Needed: a fan that cools a 1.2 kW motor with room air, 200,000 a year. It sits on the free end of the motor's shaft, under a slotted cap, and blows toward the motor.

The datum is a shoulder on the shaft, facing the cap.
- Shaft: 6 mm threaded end beyond an 8 mm shoulder. A flange nut, 14.2 mm across, clamps the fan.
- Speed: up to 25,300 rpm, clockwise seen from the cap.
- Cap: shroud bore 61.4 mm; inner face of the grille 9.2 mm from the datum.
- Motor side: the bearing housing, 29 mm across, comes within 3.5 mm of the datum. Outside it, bracket arms come within 7 mm.
- Keep at least 1.5 mm from the shroud.
- Warm air with some carbon dust.

At 25,300 rpm the fan has to survive its own pull, so I stamp it from one piece of 1.2 mm galvanised steel with no joints.

It has seven spokes, 6 mm wide, on a 23 mm hub, and is 57.6 mm across, which leaves 1.9 mm to the shroud. Each spoke carries two wings bent 30°: the leading one toward the cap, the trailing one toward the motor. Together they make a pitched blade that drives air at the motor. Because one wing balances the other about the sheet's plane, the blade pulls on its spoke without bending it. A blade bent to one side only would bend it.

A spoke with its wings weighs about 2.2 g and pulls some 350 N. Over 6 x 1.2 mm that is 48 MPa. The pull also tries to flatten the blade's pitch, which twists the spoke with about 0.09 N·m, or 35 MPa of shear. Together that comes to some 77 MPa, well within this steel.

The wings start at 17 mm radius, outside the bearing housing, and reach 3.6 mm behind the datum, 3.4 mm short of the arms. The 6.05 mm bore centres only roughly, since it sits on the thread, whose crests measure 5.79 to 5.97 mm. The fan can end up 0.13 mm off centre, and at 19 g and full speed that shakes the shaft with about 17 N. So the motor's balance is checked with the fan clamped on, and where needed both wing tips of a spoke are trimmed alike, since trimming only one would bend the spoke.

The part in build123d (millimetres):

```python
"""Cooling fan. A star of spokes. Each has a leading wing bent toward the cap and a trailing one bent away, so that its pull does not bend its root.

The cap lies toward -Z and the motor toward +Z; the face at z = 1.2 sits on the shaft's shoulder, the datum."""

from build123d import *

BLADES, FAN_BORE, FAN_HUB_R, FAN_R, SPOKE, BLADE_ANGLE, BLADE_BEND, FAN_SHEET = 7, 6.05, 11.5, 28.5, 3, 30, 1, 1.2
WING = [(17, 0), (FAN_R, 0), (26.7, 7), (25, 7), (17, 3.2)]  # from the end of its bend
UP = (Align.CENTER, Align.CENTER, Align.MIN)


def rounded_line(corners, close):
    """A line through corners (x, y) or (x, y, radius)."""
    wire = Wire.make_polygon([c[:2] for c in corners], close=close)
    with BuildLine() as line:
        add(wire)
        for x, y, radius in (c for c in corners if len(c) == 3):
            fillet(line.vertices().sort_by_distance((x, y))[0], radius)
    return line.wire()


def outline(corners):
    face = Face(rounded_line(corners, True))
    return face if face.normal_at().Z > 0 else Face(rounded_line(corners[::-1], True))


bend = Axis((0, SPOKE, -BLADE_BEND), (-1, 0, 0))
with BuildPart() as blade:
    with BuildSketch(Plane.XZ.offset(-SPOKE)):
        with Locations(WING[0]):
            Rectangle(FAN_R - WING[0][0], FAN_SHEET, align=Align.MIN)
    revolve(axis=bend, revolution_arc=BLADE_ANGLE)
    extrude(outline(WING).translate((0, SPOKE)).rotate(bend, BLADE_ANGLE), amount=FAN_SHEET)
    add(blade.part.rotate(Axis((0, 0, FAN_SHEET / 2), (1, 0, 0)), 180))
    with Locations((FAN_R / 2, 0)):
        Box(FAN_R, 2 * SPOKE, FAN_SHEET, align=UP)
with BuildPart() as fan:
    Cylinder(FAN_HUB_R, FAN_SHEET, align=UP)
    with PolarLocations(0, BLADES):
        add(blade.part)
    Hole(FAN_BORE / 2)

result = fan.part
```
